A toy rifle stands at a soldier figure's left front, and this is its wooden body. Datum: the nail that fixes it, a 1.5 × 20 mm round-head brass nail driven into the figure, which needs 12 mm of grip there.

The figure offers two glue flats in one plane, from 7 mm below the nail to 11 above, and from 47 to 58 above. Higher up the chest stands proud. The left arm leaves 7 mm behind the nail, down to 24 mm below it. The base is 154 mm below; on it the toe of the left boot, 13 mm high, reaches under the rifle. The barrel is a 5 mm round rod, 128 mm long with a rounded lower end, and lies along the upper part; the hat is 138 mm above the nail. The rifle leans 2 degrees.

A push of 5 N on the butt must not break it. Give it a recognisable outline. Yearly quantity is 20,000.

The outline carries the likeness, so a flat profile routed from 7 mm pine board is enough, with the grain along its length. Inside corners are rounded for the cutter, and tumbling softens the edges.

Seven millimetres leaves 13 mm of nail in the figure. The nail's hole is 1.6 mm, so the nail slides through and draws the stock down. It lies 6 mm from the rear edge, which also keeps that edge clear of the arm. The comb rises further back only from about 34 mm below the nail, under the hand.

The fore-end stops 57.5 mm up, on the upper flat. Its rear edge has a round seat 1 mm deep for the barrel, starting at a step. The butt is 20 mm wide and ends 139 mm down, 15 mm above the base and some 3 mm clear of the boot. At the wrist, some 11 mm wide, a 5 N push outward gives 5 × 103 / 91 = 6 MPa along the grain.

CAD program (FreeCAD, mm):

```python
"""Rifle stock."""

import math

import FreeCAD as App
import Part
from FreeCAD import Vector

GLUE = 0.1
STOCK_T, STOCK_BACK, BUTT_L, FORE_L, STEP_Z = 7, 6, 139, 57.5, 5.5
BARREL_D, BARREL_L, BARREL_Y, BARREL_OUT, BARREL_SEAT = 5, 128, 3.5, 4.5, 1
FORE_BACK = BARREL_Y - BARREL_D / 2 + BARREL_SEAT
STOCK_OUTLINE = [  # back, up, corner radius
    (-14, -BUTT_L, 1), (-4, 1 - BUTT_L, 30), (STOCK_BACK, -BUTT_L, 1),  # butt
    (STOCK_BACK, -60, 4), (12.5, -53, 10), (12.5, -43, 8), (STOCK_BACK, -36, 4),  # comb
    (STOCK_BACK, STEP_Z, 0), (FORE_BACK, STEP_Z, 2.5), (FORE_BACK, FORE_L, 0), (-2, FORE_L, 3), (-6.5, 49, 15),  # fore-end
    (-8, -27, 15), (-1.5, -46, 30), (-10.5, -74, 40),  # wrist
]
NAIL_HOLE = 1.6
BARREL_PLACE = Vector(BARREL_Y, STEP_Z, BARREL_OUT)


def rounded(corners):
    """A flat outline from corners (x, y, radius)."""
    points = [Vector(x, y, 0) for x, y, radius in corners]
    arcs = []
    for i, corner in enumerate(points):
        radius = corners[i][2]
        back = (points[i - 1] - corner).normalize()
        ahead = (points[(i + 1) % len(points)] - corner).normalize()
        half = back.getAngle(ahead) / 2
        inward = (back + ahead).normalize()
        reach = radius / math.tan(half)
        arcs.append((
            corner + back * reach,
            corner + inward * (radius / math.sin(half) - radius),
            corner + ahead * reach,
        ))

    edges = []
    for i, (start, middle, end) in enumerate(arcs):
        if corners[i][2]:
            edges.append(Part.Arc(start, middle, end).toShape())
        edges.append(Part.makeLine(end, arcs[(i + 1) % len(arcs)][0]))
    return Part.Face(Part.Wire(edges))


def make_barrel(play=0):
    r = (BARREL_D + play) / 2
    tip, side = Vector(0, 0, 0), Vector(r, r, 0)
    nose = Part.Arc(tip, Vector(r * math.sqrt(0.5), r * (1 - math.sqrt(0.5)), 0), side).toShape()
    rest = Part.makePolygon([side, Vector(r, BARREL_L, 0), Vector(0, BARREL_L, 0), tip])
    profile = Part.Face(Part.Wire([nose] + rest.Edges))
    barrel = profile.revolve(Vector(0, 0, 0), Vector(0, 1, 0), 360)
    barrel.translate(BARREL_PLACE)
    return barrel


stock = rounded(STOCK_OUTLINE).extrude(Vector(0, 0, STOCK_T))
stock = stock.cut(Part.makeCylinder(NAIL_HOLE / 2, STOCK_T))
stock = stock.cut(make_barrel(GLUE))

result = stock
Part.show(result)
```
